- Closes the inner side of a robot's hub-motor wheel and holds one of its two bearings. It turns with the wheel.
- Datum in mm: the wheel's inner face, z = 0, measured along the axle into the wheel.
- Drum: mouth at z 3, bore 113, six M2.5 threads on a 119 circle.
- Bearing: 15 × 32 × 9, between z 2.5 and 11.5. The axle is 15 in diameter.
- Encoder ring magnet: 36 bore, 42 outside, 3 wide, from z 11.5 to 14.5. It must run true.
- Tyre: bore 125, its side face at z 3 needs a shoulder.
- Fixed windings between diameters 76 and 96 begin at z 6.5; the rotor's magnets begin at z 10.
- Load: up to 80 N on the wheel, shared by both bearings, plus knocks.
- Dusty floors.
- 4,000 a year.

Bearing, magnet and drum must share one axis, or the rotor rubs and the encoder reads a wobble. The shield is die-cast in A380 with 0.5 mm of stock on those seats. Spigot, magnet seat and bearing seat are then turned in one chucking.

The disc is 3 mm thick, which leaves 3.5 mm to the windings. A spigot 2.5 mm long centres it in the drum's bore and ends well before the magnets.

In the middle, a hub about 42 mm across at its foot rises to z 14.5. Inside, the bearing's outer ring is pressed into 31.98 mm against a shoulder; outside, a step carries the ring magnet. The bearing's outer ring turns under load, which is why it gets the press fit.

The rim is 129 mm across, 2 mm a side more than the tyre's bore, and forms the tyre's shoulder. Six 2.7 mm holes take the screws.

The part in build123d (millimetres):

```python
"""End shield."""

import math
from build123d import *

Z = Vector(0, 0, 1)
WHEEL_BEARING = 15, 32, 9  # 6002
COLLAR_Z = (11.5, 26)
DRUM_BORE = 113
DRUM_PCD = 119
DRUM_SCREWS = 6
SHIELD_T, SHIELD_D, SHIELD_HUB, SHIELD_HUB_D = 3, 129, 14.5, 40  # its rim is the tyre's shoulder
WHEEL_MAGNET = (36, 42, 3)


def peg(at, way, d, length, taper=0.0):
    plane = Plane(origin=at, z_dir=way)
    return Solid.make_cone(d / 2, d / 2 + taper * length, length, plane) if taper else Solid.make_cylinder(d / 2, length, plane)


def holes(places, way, d, length=8):
    """Holes through a sheet, centred on the points."""
    return [peg(Vector(at) - way * length / 2, way, d, length) for at in places]


def at_z(points, z):
    return [Vector(p[0], p[1], z) for p in points]


SEAT_R = (WHEEL_BEARING[1] - 0.02) / 2
MAGNET_SEAT = WHEEL_MAGNET[0] - 0.06


def turned(outline):
    """A half section (r, z), turned about z; a third number rounds that corner."""
    with BuildPart() as piece:
        with BuildSketch(Plane.XZ) as section:
            Polygon(*(corner[:2] for corner in outline), align=None)
            for r, z, radius in (corner for corner in outline if len(corner) == 3):
                fillet(section.vertices().sort_by_distance((r, z, 0))[0], radius)
        revolve(axis=Axis.Z)
    return piece.part


DRUM_HOLES = [(DRUM_PCD / 2 * math.cos(k * math.tau / DRUM_SCREWS), DRUM_PCD / 2 * math.sin(k * math.tau / DRUM_SCREWS)) for k in range(DRUM_SCREWS)]


def shield_outline(stock=0.0):
    spigot, seat, hub, t = DRUM_BORE / 2 - 0.02, COLLAR_Z[0] - WHEEL_BEARING[2], SHIELD_HUB_D / 2, SHIELD_T
    magnet, step = MAGNET_SEAT / 2, SHIELD_HUB - WHEEL_MAGNET[2]
    if stock:
        rim = [(SHIELD_D / 2 - 0.1, t + stock), (spigot + 0.6, t + stock, 0.6), (spigot + 0.4, t + 2.5)]
        nose = [(hub + 0.6, step + stock), (magnet + 0.6, step + stock, 0.6), (magnet + 0.45, SHIELD_HUB), (SEAT_R - 0.3, SHIELD_HUB), (SEAT_R - 0.9, seat + stock, 0.6), (SEAT_R - 3, seat + stock)]
    else:
        rim = [(SHIELD_D / 2 - 0.1, t), (spigot, t), (spigot, t + 2), (spigot - 0.5, t + 2.5)]
        nose = [(hub + 0.6, step), (magnet, step), (magnet, SHIELD_HUB), (SEAT_R + 0.5, SHIELD_HUB), (SEAT_R, SHIELD_HUB - 0.5), (SEAT_R, seat), (SEAT_R - 3, seat)]
    return [(SEAT_R - 3.15, 0), (SHIELD_D / 2, 0), *rim, (spigot - 2.5, t + 2.5), (spigot - 3.5, t, 1), (hub + 0.9, t, 1.5), *nose]


with BuildPart() as shield:
    add(turned(shield_outline()))
    add(holes(at_z(DRUM_HOLES, 1), Z, 2.7), mode=Mode.SUBTRACT)

result = shield.part
```
